We need a stand-off that carries one end of an air cylinder beside a steel frame plate. Take the plate's face as datum.

- The plate is 5 or 8 mm thick and has a 12.2 mm hole for locating the part. The joint must be permanent.
- The cylinder's ball eye is held by an M8 × 30 screw. Its ball is 22 mm wide with 10.5 mm end faces. The eye round it is 28 mm across and 8 mm thick on a rod end, or 30 mm across and 7 mm thick on a cylinder's rear mount, and tilts 30° either way.
- The largest cylinder is 47 mm across, lies parallel to the plate and must clear it by at least 3 mm.
- The worst load is 1,005 N, sideways at the ball's centre, in either direction.

Use is indoors and dry. There are twelve in a suit, so 24 a year.

Clearance sets the length. Half the cylinder is 23.5 mm and half the ball is 11 mm, so a 16 mm stand-off leaves 16 + 11 − 23.5 = 3.5 mm.

S355 welds to the frame, and the part is round, so it is turned from bar. A 12 mm spigot, 4 mm long, centres it in the plate's hole and stays 1 mm below the far face of the thinner plate.

The body is 16 mm across. At the plate, 1,005 N × 27 mm = 27 N·m acts on a section of 377 mm³ round the M8 hole, which gives 72 MPa. At the 12 mm tip of the nose, 11 N·m on 136 mm³ gives 81 MPa.

The nose tapers to 12 mm. That still supports the ball's 10.5 mm face, and it opens the gap under a fully tilted rod end, the thicker eye, from about 1.5 to 2.5 mm. The M8 thread runs right through and is tapped after welding, so heat cannot distort it. The screw reaches 8 mm into it.

The part in build123d (millimetres):

```python
"""Eye boss."""

from collections import namedtuple
from build123d import *

PLATE = 5
LockPin = namedtuple("LockPin", "d grip head")
EYE_LOCK = LockPin(8, 40, 15)
PIN_PLAY = 0.1
Eye = namedtuple("Eye", "bore ball neck width head thick")
BIG_EYE = Eye(8, 20, 10.5, 22, 28, 8)
BOSS_D = 16
BOSS_SPIGOT = 12
EYE_BOSS = 16
BOSS_THREAD = 20


def rounds(*steps, mode=Mode.ADD):
    """Adds round steps (diameter, from z, to z) to the part being built, at its current locations."""
    for d, start, end in steps:
        with Locations((0, 0, (start + end) / 2)):
            Cylinder(d / 2, abs(end - start), mode=mode)


def bores(*steps):
    rounds(*steps, mode=Mode.SUBTRACT)


length = EYE_BOSS
tapped = True
outside = BOSS_D

with BuildPart() as piece:
    rounds((BOSS_SPIGOT, 1 - PLATE, 0), (outside, 0, length))
    chamfer(piece.edges().sort_by(Axis.Z)[-1], (outside - BOSS_SPIGOT) / 2)
    chamfer(piece.edges().sort_by(Axis.Z)[0], 0.5)
    Hole((6.8 if tapped else EYE_LOCK.d + PIN_PLAY) / 2)
    if tapped:
        bores((BIG_EYE.bore, length - BOSS_THREAD, length))

result = piece.part
```
